This rotating part breaks pesticide into even droplets. It hangs under a fixed spray head and turns at up to 20,000 rpm.

Datum: the shoulder of the motor's shaft, z upward. Below the shoulder the shaft has a ground 4 mm seat, 2.8 mm long, then an M4 thread to z = -10 for a nut. Above it, the head's fixed nose ends in a flat face of 11 mm radius at z = 2.5. The nose widens as a cone to 22 mm radius at z = 16, where a flat flange 49 mm across begins.

Liquid leaves the nose's face 7 mm from the axis, at 0.63 L/min. The motor gives 0.025 N·m. Stay within 55 mm across, and keep clear of the nose with the shaft running.

Balance matters. Four a drone, 1,200 a year.

Liquid lands near the centre and must reach the rim at rim speed, evenly shared. A conical cup does this and follows the nose, with 2.0 to 2.5 mm of clearance.

The cup is 48 mm across. At 20,000 rpm its rim runs at 50 m/s, which takes 0.0125 N·m for the liquid, half of what the motor has. The metal's own hoop stress is only some 7 MPa, so 6061-T6 is ample; anodising protects it.

Thirty-six flutes up the wall carry the liquid round and lead to as many gaps between the rim's teeth. They are just 0.4 mm deep, in a wall about 2 mm thick at its foot. The rim ends 2 mm below the flange.

Cup, rim and the 4 mm bore are turned in one chucking, so they run true to each other. The 4 mm floor is clamped between shoulder and nut. The flutes are milled afterwards.

CAD program (FreeCAD, mm):

```python
"""Spray disc. The liquid spreads over the floor; flutes in the wall spin it up and share it among the teeth of the rim.

z = 0 is the floor's underside, 4 mm below the shaft's shoulder; z points up, as in the brief.
"""

import FreeCAD as App
import Part
from FreeCAD import Vector
from math import atan2, cos, sqrt, tan

DISC_D = 48
DISC_H = 18
DISC_FLOOR = 4
DISC_BORE = 4
FLUTES, FLUTE_D, FLUTE_SINK, FLUTE_FROM_R, TOOTH_H = 36, 2.5, 0.4, 13, 0.8
ORIGIN, UP = Vector(0, 0, 0), Vector(0, 0, 1)


def turned(wire):
    """Revolves a closed half section in the XZ plane about z."""
    return Part.Face(wire).revolve(ORIGIN, UP, 360)


DISC_OUTSIDE = [(11, 0), (DISC_D / 2, DISC_H - 3.5), (DISC_D / 2, DISC_H)]
DISC_INSIDE = [(DISC_D / 2 - 1, DISC_H), (12, DISC_FLOOR)]
DISC_SLOPE = atan2(DISC_H - DISC_FLOOR, DISC_INSIDE[0][0] - DISC_INSIDE[1][0])


def flute_path():
    """Radius and height of a flute's axis: up the cup's wall, then level through the rim."""
    lift = (FLUTE_D / 2 - FLUTE_SINK) / cos(DISC_SLOPE)
    foot, top = DISC_FLOOR + lift + (FLUTE_FROM_R - DISC_INSIDE[1][0]) * tan(DISC_SLOPE), DISC_H - TOOTH_H + FLUTE_D / 2
    return [(FLUTE_FROM_R, foot), (FLUTE_FROM_R + (top - foot) / tan(DISC_SLOPE), top), (DISC_D / 2 + 1, top)]


start, knee, end = [Vector(r, 0, z) for r, z in flute_path()]
r, length = FLUTE_D / 2, (knee - start).Length

# The flute's cutter has a round foot; its seam lies on the side away from the wall
foot, side = Vector(0, 0, -r), Vector(-r, 0, 0)
side_top, axis_top = Vector(-r, 0, length + r), Vector(0, 0, length + r)
flute = turned(Part.Wire([
    Part.Arc(foot, Vector(-r / sqrt(2), 0, -r / sqrt(2)), side).toShape(),
    Part.LineSegment(side, side_top).toShape(),
    Part.LineSegment(side_top, axis_top).toShape(),
    Part.LineSegment(axis_top, foot).toShape(),
]))
flute.Placement = App.Placement(start, App.Rotation(UP, knee - start))

# The level end of a flute, which parts the teeth
notch = Part.makeCylinder(r, 2 * FLUTE_D, end - Vector(2 * FLUTE_D, 0, 0), Vector(1, 0, 0))

section = [(0, 0), *DISC_OUTSIDE, *DISC_INSIDE, (0, DISC_FLOOR), (0, 0)]
part = turned(Part.makePolygon([Vector(x, 0, z) for x, z in section]))
part = part.cut(Part.makeCylinder(DISC_BORE / 2, DISC_H + 2, Vector(0, 0, -1)))
for k in range(FLUTES):
    angle = 360 * k / FLUTES
    part = part.cut(flute.rotated(ORIGIN, UP, angle))
    part = part.cut(notch.rotated(ORIGIN, UP, angle))

result = part
Part.show(result)
```
